- Open-topped cargo box for a delivery robot, under a hinged, locking lid.
- It holds 10 kg, including a carton of 240 x 260 x 150.
- It stands on two crosswise rails, 40 wide and 274 long. Datum: the middle of four M6 screws on the rails' top, at x = ±85, y = ±110; y is backward.
- The lid closes on a rim 178 above the rails, 306 x 338 with corners of 30, centred at y = -2. Its skirt hangs 12 below the rim with about 2 of play.
- Lock: a 16 mm barrel in the front, 25 below the rim, with two 3 mm rivets at x = ±12, 7 lower. Its inside plate needs a flat wall from 12 below the barrel's axis up to the rim.
- Hinges: 4 mm rivets in the back at x = ±58 and ±82, 28.5 below the rim.
- Outdoors, all weathers; 12 a year.

A deep, plain box in small numbers is vacuum forming's own field. ASA in black withstands sun and needs no paint. The wall is drawn as 3 mm, which forming gives only as a mean. The box has about 2.9 times the area of its mouth, so a sheet clamped close round the mouth must start about 8.6 thick; the wall comes out thinnest where the sheet touches the tool last.

The box must leave its tool through the mouth, so it may only widen upward. From a floor of 280 x 312 the walls lean out by 3 degrees. At 133 to 140 above the rails they step out by 4. The step stiffens the upper wall, and leaves a flat band above it for the lock's plate. A field in the front, 200 wide, is sunk by 2; it runs out through the floor, so it releases too.

Inside, the floor measures 274 x 304, and the depth to the rim is 175. The carton goes in with room for fingers, and stays under the rim even on the screws' heads.

The screws lie over the rails, so the rails carry the floor where it is held. Holes for screws, lock and rivets are drilled in a jig after forming.

The part in CadQuery (millimetres):

```python
"""Cargo tub, in the robot's coordinates: the brief's datum lies at (0, -175, 660)."""

import math
import cadquery as cq

SIDES = (1, -1)
CLEAR = {3: 3.4, 4: 4.5, 5: 5.5, 6: 6.6, 8: 8.4, 12: 12.5}  # clearance holes
RIVET_HOLE = {3: 3.2, 4: 4.2}


def paired(*spots):
    """Each spot on the left, and its mirror image on the right."""
    return [(side * x, *rest) for side in SIDES for x, *rest in spots]


DECK = 645
WALL = 3
BOX_RAIL_Y = (-285, -65)
DECK_SPACER = 6
BOX_RAIL = (274, 40, 12)
BOX_BOLT_X = 85
BOX_Y, BOX_FLOOR, BOX_BAND, BOX_EDGE = -177, DECK - WALL + DECK_SPACER + BOX_RAIL[2], 800, 838
BOX_FOOT, BOX_MOUTH, BOX_R, BOX_DRAFT = (280, 312), (306, 338), 30, 3
BOX_PANEL_W, BOX_PANEL_TOP, BOX_PANEL_STEP = 200, 758, 2  # the field in the tub's front is sunk, so that it leaves the tool
HINGE_X = 70
LOCK_RIVETS = paired((12, -7))
LOCK_Z = 813
LOCK_HOLE = 16
BOX_FRONT, BOX_BACK = BOX_Y - BOX_MOUTH[1] / 2, BOX_Y + BOX_MOUTH[1] / 2


def pad(width, length, r, z=0):
    return cq.Sketch().rect(width, length).vertices().fillet(r).moved(cq.Location(cq.Vector(0, 0, z)))


def box_plan(size, z, grow=0):
    return pad(size[0] + 2 * grow, size[1] + 2 * grow, BOX_R + grow, z)


def tub_form(depth=0):
    """The tub's outside, or what lies depth under it."""
    band = (BOX_EDGE - BOX_BAND) * math.tan(math.radians(BOX_DRAFT))
    step = band + 4
    foot = cq.Vector(0, BOX_Y - BOX_FOOT[1] / 2 + depth, BOX_FLOOR + depth)
    neck = cq.Vector(0, BOX_FRONT + step + depth, BOX_BAND - 7 + depth / 4)
    front = cq.Plane(foot, cq.Vector(1, 0, 0), cq.Vector(1, 0, 0).cross(neck - foot))
    body = (
        cq.Workplane("XY", origin=(0, BOX_Y, 0))
        .placeSketch(
            box_plan(BOX_FOOT, foot.z, -depth),
            box_plan(BOX_MOUTH, neck.z, -step - depth),
            box_plan(BOX_MOUTH, BOX_BAND + depth / 4, -band - depth),
            box_plan(BOX_MOUTH, BOX_EDGE, -depth),
        )
        .loft(ruled=True)
        .faces("<Z")
        .edges()
        .fillet(10 - depth)
    )
    panel = (
        cq.Workplane(front)
        .placeSketch(*[
            pad(BOX_PANEL_W + 2 * grow, 2 * (BOX_PANEL_TOP - BOX_FLOOR - depth + grow), 10 + grow, out)
            for out, grow in ((1, 1 + 0.4 * depth), (-BOX_PANEL_STEP, 0.4 * depth - BOX_PANEL_STEP))
        ])
        .loft(ruled=True)
    )
    return body.cut(panel)


BOX_BOLTS = paired(*[(BOX_BOLT_X, y) for y in BOX_RAIL_Y])
LEAF_DROP = 28.5
TUB_LEAF_HOLES = [(side * HINGE_X + x, -LEAF_DROP) for side in SIDES for x in (12, -12)]

bolt_holes = (
    cq.Workplane("XY", origin=(0, 0, BOX_FLOOR))
    .pushPoints(BOX_BOLTS)
    .circle(CLEAR[6] / 2)
    .extrude(WALL)
)

lock = (
    cq.Workplane("XZ", origin=(0, BOX_FRONT, BOX_EDGE))
    .transformed(rotate=(BOX_DRAFT, 0, 0))
    .transformed(offset=(0, LOCK_Z - BOX_EDGE, 1))
)
lock_hole = lock.circle(LOCK_HOLE / 2).extrude(-(WALL + 2))
lock_rivet_holes = lock.pushPoints(LOCK_RIVETS).circle(RIVET_HOLE[3] / 2).extrude(-(WALL + 2))

hinge_holes = (
    cq.Workplane("XZ", origin=(0, BOX_BACK, BOX_EDGE))
    .transformed(rotate=(-BOX_DRAFT, 0, 0))
    .pushPoints(TUB_LEAF_HOLES)
    .circle(RIVET_HOLE[4] / 2)
    .extrude(5, both=True)
)

result = (
    tub_form()
    .cut(tub_form(WALL))
    .cut(bolt_holes)
    .cut(lock_hole)
    .cut(lock_rivet_holes)
    .cut(hinge_holes)
)
```
